Rear half of the case that ties a standard servo between two frames of a kit-built arm. Datum: the servo's axis, on the seam between the halves; x across, y up, z to the rear.

- Servo body: x −26.3 to 10.4, y −10.1 to 30.3, z to 10. Its output faces −x, with a 13 mm collar ending at x −27.9 and a round 10 mm gear cover, centred at y 8, that ends there too. Its lead, three 1.3 mm wires side by side, leaves the lower end at x 6.4, z 0. Ear holes at y −14.65 and 34.85, z 5; the ears' undersides at x −16.3.
- The rear frame's face is at z 12. Its pins stand at (24, 16), (24, −16) and (8, −16), in standard 4.9 mm holes.
- A pivot pin runs along the servo's axis, in the seam, its collar at x 28.
- The front half has 4.5 mm posts at (15.5, 25) and (15.5, −7.5). They stand 0.8 mm past the seam and take ST2.2 screws.
- Room: x ±28.1, y above −20.
- Stall torque 1.0 N m about x; the two frames share it.
- Hole positions scatter in a 0.14 mm zone.
- 10,000 a year.

Three round holes would jam on the frame's pins when the case shrinks a little more or less than the frame. So only (24, −16) is round. The other two are slots, 0.3 mm longer than wide, and both point at it, the way shrinkage moves them.

The torque reaches the frames as 1.0 / 0.024 = 42 N a side. The round hole and the level slot carry it, at 21 N each.

The shell is a drafted ABS tray with 1.5 mm walls, 11.9 mm deep, which leaves 0.4 mm beside the servo. Ribs 4.4 mm thick stand behind the servo's ears and take a tapping screw each. The wall steps in at both ears so that a driver reaches them from outside.

The collar's opening and the pivot's bore are each half in this shell, so both parts drop in before the case is closed. Two screws go down wells in line with the front half's posts. A notch in the lower rim lets the lead out.

CAD program (CadQuery, mm):

```python
"""Boom case rear."""

import math
import cadquery as cq

BOTH = (-1, 1)
HOLE = 4.9
CBORE = 6.2
SEAT = 3.2  # from a hole's middle to the floor of its counterbores
DRAFT = 0.6
SHUT_OFF = 3
LEAN = math.tan(math.radians(DRAFT))
COLLAR_D = 5.9
PIN_FLOAT = CBORE - COLLAR_D  # how much longer than wide a slot is, to take up the difference in shrinkage between the case and the frame
LIP_D = 5.5
WALL = 1.5
BOSS = 8.2
CASE_EDGE = 0.9
WELL_TUBE, WELL_D, SCREW_PASS, SCREW_SEAT = 7, 4.8, 2.4, 2  # for ST2.2 screws
POST_D, SPIGOT = 4.4, 0.8

# the servo, from the underside of its ears
SERVO_LENGTH, SERVO_UP, SERVO_AXIS = 40.4, 10, 10.1
SERVO_EAR_HOLES = (49.5, 10)
SERVO_COLLAR, SERVO_COLLAR_H, SERVO_GEAR_COVER = 13, 1.6, 10
EAR_T = 2.5

BOOM_BLOCKS = ((-27.9, 5, -11.8, 32), (-20.5, 10, -19.7, 39), (-4, 27.9, -19.7, 43.7))  # x0, x1, y0, y1; they overlap
BOOM_RADIUS, BOOM_DEPTH = 1.9, 11.9
BOOM_PINS = ((24, 16), (24, -16), (8, -16))
BOOM_PIN_DEPTH = 8
BOOM_SLOTS = {BOOM_PINS[0]: 90, BOOM_PINS[2]: 0}  # both point at the round hole, which locates the case
BOOM_SCREWS = ((15.5, 25), (15.5, -7.5))
BOOM_FACE = -27.9
BOOM_EARS = BOOM_FACE + SERVO_UP + SERVO_COLLAR_H
BOOM_EAR_RIB, BOOM_EAR_PILOT = 4.4, 2.3  # behind the servo's ears, for ST2.9 screws
IDLER_Y = 24  # the middle of the pivot pin's bore, along x here


def block(inset, depth):
    """The case's outline, inset and drafted from the seam to the depth."""
    body = cq.Workplane("XY")
    for x0, x1, y0, y1 in BOOM_BLOCKS:
        profile = (
            cq.Sketch()
            .rect(x1 - x0 - 2 * inset, y1 - y0 - 2 * inset)
            .vertices()
            .fillet(BOOM_RADIUS - inset)
        )
        body = body.union(
            cq.Workplane("XY", origin=((x0 + x1) / 2, (y0 + y1) / 2, 0))
            .placeSketch(profile)
            .extrude(depth, taper=DRAFT)
        )
    return body


def disc_down(d, at, top, bottom):
    """A round post or well that narrows downward."""
    return cq.Workplane("YX", origin=(*at, top)).circle(d / 2).extrude(top - bottom, taper=DRAFT)


def turned_z(origin, *profile):
    """A profile of (radius, height) turned about z."""
    return cq.Workplane("XZ", origin=origin).polyline(profile).close().revolve(360, (0, 0, 0), (0, 1, 0))


def turned_x(origin, *profile):
    """A profile of (x, radius) turned about x."""
    return cq.Workplane("XZ", origin=origin).polyline(profile).close().revolve(360, (0, 0, 0), (1, 0, 0))


# a drafted tray
part = block(0, BOOM_DEPTH).faces(">Z").edges().fillet(CASE_EDGE)
part = part.cut(block(WALL, BOOM_DEPTH - WALL))

# grooves in the walls, which clear the lips of the pins
for x, y in BOOM_PINS:
    part = part.cut(
        cq.Workplane("XY", origin=(x, y, 0))
        .circle(LIP_D / 2 + LEAN * BOOM_DEPTH)
        .extrude(BOOM_PIN_DEPTH - SEAT, taper=DRAFT)
    )

ribs = [
    (BOOM_EARS + BOOM_EAR_RIB / 2 - 0.03, 34.4, BOOM_EAR_RIB, 7.8),
    (BOOM_EARS + BOOM_EAR_RIB / 2 - 0.03, -14.6, BOOM_EAR_RIB, 8.6),
    (IDLER_Y - SEAT + 0.8, 0, 1.6, BOSS),  # for the pivot pin
    (IDLER_Y + 2.4, 0, 2, BOSS),
]
for x, y, size_x, size_y in ribs:
    part = part.union(
        cq.Workplane("YX", origin=(x, y, BOOM_DEPTH - 1))
        .rect(size_y, size_x)
        .extrude(BOOM_DEPTH - 1, taper=DRAFT)
    )

# bosses for the pin holes and tubes for the screws
inside = block(WALL / 2, BOOM_DEPTH - WALL / 2)
for at in BOOM_PINS:
    part = part.union(disc_down(BOSS, at, BOOM_DEPTH, BOOM_PIN_DEPTH - SEAT).intersect(inside))
for at in BOOM_SCREWS:
    part = part.union(disc_down(WELL_TUBE + 2 * LEAN * BOOM_DEPTH, at, BOOM_DEPTH - WALL / 2, 0))

# pin holes, two of them slots inside their round counterbores
end, lead = SEAT + 0.1, 8
for x, y in BOOM_PINS:
    if (x, y) in BOOM_SLOTS:
        bore = (
            cq.Workplane("XY", origin=(x, y, BOOM_PIN_DEPTH - end))
            .slot2D(PIN_FLOAT + HOLE - 0.04, HOLE - 0.04, BOOM_SLOTS[x, y])
            .extrude(SEAT + end, taper=-DRAFT)
        )
    else:
        bore = turned_z(
            (x, y, BOOM_PIN_DEPTH),
            (0, -end), (HOLE / 2 - 0.02, -end), (HOLE / 2 - 0.02 + (SEAT + end) * LEAN, SEAT), (0, SEAT),
        )
    cbore = turned_z(
        (x, y, BOOM_PIN_DEPTH),
        (0, SEAT), (CBORE / 2, SEAT), (CBORE / 2 + lead * LEAN, lead), (0, lead),
    )
    part = part.cut(bore).cut(cbore)

# screw wells
out = BOOM_DEPTH + 3
for at in BOOM_SCREWS:
    part = part.cut(disc_down(WELL_D + 2 * LEAN * out, at, out, SCREW_SEAT))
part = part.cut(cq.Workplane("XY").pushPoints(BOOM_SCREWS).circle(POST_D / 2 + 0.1).extrude(SPIGOT))
part = part.cut(cq.Workplane("XY").pushPoints(BOOM_SCREWS).circle(SCREW_PASS / 2).extrude(2 * SCREW_SEAT))

# notch in the rim
notch_depth = 2.8
flare = 2 * math.tan(math.radians(SHUT_OFF)) * notch_depth
part = part.cut(
    cq.Workplane("XY", origin=(6.4, -19.2, 0))
    .rect(3.4 + flare, 3 + flare)
    .extrude(notch_depth, taper=SHUT_OFF)
)

# room for the servo's collar and its gear cover
for y, d in ((0, SERVO_COLLAR), (SERVO_COLLAR / 2 + 0.15 * SERVO_GEAR_COVER, SERVO_GEAR_COVER)):
    part = part.cut(
        cq.Workplane("YZ", origin=(BOOM_FACE - 1, y, 0)).circle(d / 2 + 0.15).extrude(WALL + 1.4)
    )

# the pivot pin's bore: a waist in the middle, a counterbore at each end
half = [(SEAT, HOLE / 2 + SEAT * LEAN), (SEAT, CBORE / 2), (SEAT + 1, CBORE / 2 + LEAN), (SEAT + 1, 0)]
part = part.cut(turned_x((IDLER_Y, 0, 0), *[(-x, r) for x, r in half[::-1]], (0, HOLE / 2), *half))

# the way of a screw's head through the wall, and its pilot hole in the rib behind the ear
deep, out = EAR_T + BOOM_EAR_RIB + 0.3, BOOM_EARS - BOOM_FACE
for side in BOTH:
    y = SERVO_LENGTH / 2 - SERVO_AXIS + side * SERVO_EAR_HOLES[0] / 2
    part = part.cut(
        turned_x(
            (BOOM_EARS - EAR_T, y, SERVO_EAR_HOLES[1] / 2),
            (deep, 0),
            (deep, BOOM_EAR_PILOT / 2 - 0.02),
            (0.3, BOOM_EAR_PILOT / 2 + 0.05),
            (0.3, CBORE / 2),
            (-out, CBORE / 2 + out * LEAN),
            (-out, 0),
        )
    )

result = part
```
